A shallow bath makes disinfectant fog inside a robot's cabinet. This is the bath's rear wall, and it also carries the whole bath, about 45 N when full and centred 80 mm ahead of it.

Datum: the fog outlet's axis; y across, z up.
- The bath's other walls and floor are polypropylene. Their outsides are at y −156 and 72, and z −102; the top edge is at z 40.
- A polypropylene pipe socket, 60 mm across, sits round the axis.
- M4 nuts in the cabinet's back at (−167, −48), (−167, 20), (83, −84) and (83, −55), screwed from the front.
- A fan stands ahead of the right side, from y 72 to 102 and z −42 to 38. A hose neck, 14 mm thick, leaves the left side at z −15.
- The cabinet's side is at y −178.5, and its lower corner rounds in below z −95.
- The lid needs four 2.9 mm tapping screws, 9 mm deep in the top edge, at y −140, −75, −10 and 55.

300 are made a year.

Since the bath's other walls are polypropylene, this one is too, and all are joined by hot-air welding. I use 8 mm sheet, cut by laser and drilled. That thickness gives the lid's screws 2.3 mm pilot holes in the top edge. They are 10 mm deep, which takes the screws' 9 mm. At 12 mm the one at y −10 would end at z 28 and break into the socket's hole, whose edge is at z 28.4 there; at 10 mm it leaves about 1 mm of wall over the hole.

The fixing points lie outside the bath's ends, so the wall grows two ears, each 20 mm wide. The right one stays low, from z −102 to −40, where its screws can be reached under the fan. The left one runs from −62 to the top edge. Its two screws pass above and below the hose neck, and it stays clear of the cabinet's rounded corner.

The bath's moment is 45 N × 80 mm = 3.6 N m. Over the 104 mm between lowest and highest screw that is about 35 N, little enough for a plastic under steady load. The socket's hole is 60.3 mm, and the screws have 4.5 mm holes.

CAD program (build123d, mm):

```python
"""Bath back. Drawn in the robot's coordinates: the fog outlet's axis is at y = 0, z = 640, and the front is toward -x."""

import math
from build123d import *

SHEET = 1.5
CLEAR = {3: 3.4, 4: 4.5, 6: 6.6}
PILOT = 2.3
PILOT_L = 10  # stays clear of the socket's hole at y = -10
CABINET_X1 = 41
BACK_X = CABINET_X1 - SHEET  # inside of the cabinet's back
WALL = 8
BATH_X0, BATH_Y0, BATH_Y1, BATH_Z0, BATH_Z1 = -122, -156, 72, 538, 680
BATH_IN_X1 = BACK_X - WALL
BATH_EARS = [(-167, 592), (-167, 660), (83, 556), (83, 585)]
LID_HOLES = [(x, y) for x in (BATH_X0 + WALL / 2, BACK_X - WALL / 2) for y in (-140, -75, -10, 55)]
DUCT_Z = 640


def outline(points, radii=0):
    """A polygon whose corners are rounded by radii (one for all, or one each)."""
    corners = [Vector(p) for p in points]
    radii = radii if isinstance(radii, (list, tuple)) else [radii] * len(corners)
    runs = []
    for before, corner, after, r in zip(corners[-1:] + corners, corners, corners[1:] + corners[:1], radii):
        a, b = (before - corner).normalized(), (after - corner).normalized()
        half = math.radians(a.get_angle(b)) / 2
        back = r / math.tan(half)
        runs.append((corner + a * back, corner + (a + b).normalized() * (r / math.sin(half) - r), corner + b * back, r))
    edges = []
    for (start, middle, end, r), following in zip(runs, runs[1:] + runs[:1]):
        if r:
            edges.append(Edge.make_three_point_arc(start, middle, end))
        if (following[0] - end).length > 1e-6:
            edges.append(Edge.make_line(end, following[0]))
    face = Face(Wire(edges))
    return face if face.normal_at().Z > 0 else -face


def level(z):
    return Plane.XY.offset(z)


def across(x):
    return Plane.YZ.offset(x)


def holes(plane, points, d, depth=5):
    with Locations(plane), Locations(*points):
        Hole(d / 2, depth)


left, right = BATH_Y0 - 20, BATH_Y1 + 20
with BuildPart() as wall:
    shape = [(BATH_Y0, BATH_Z0), (right, BATH_Z0), (right, 600), (BATH_Y1, 600), (BATH_Y1, BATH_Z1), (left, BATH_Z1), (left, 578), (BATH_Y0, 578)]
    extrude(across(BATH_IN_X1) * outline(shape, [0, 4, 4, 4, 0, 4, 4, 4]), WALL)
    holes(across(BACK_X), [(0, DUCT_Z)], 60.3, 10)
    holes(across(BACK_X), BATH_EARS, CLEAR[4], 10)
    holes(level(BATH_Z1), LID_HOLES[4:], PILOT, PILOT_L)

result = wall.part
```
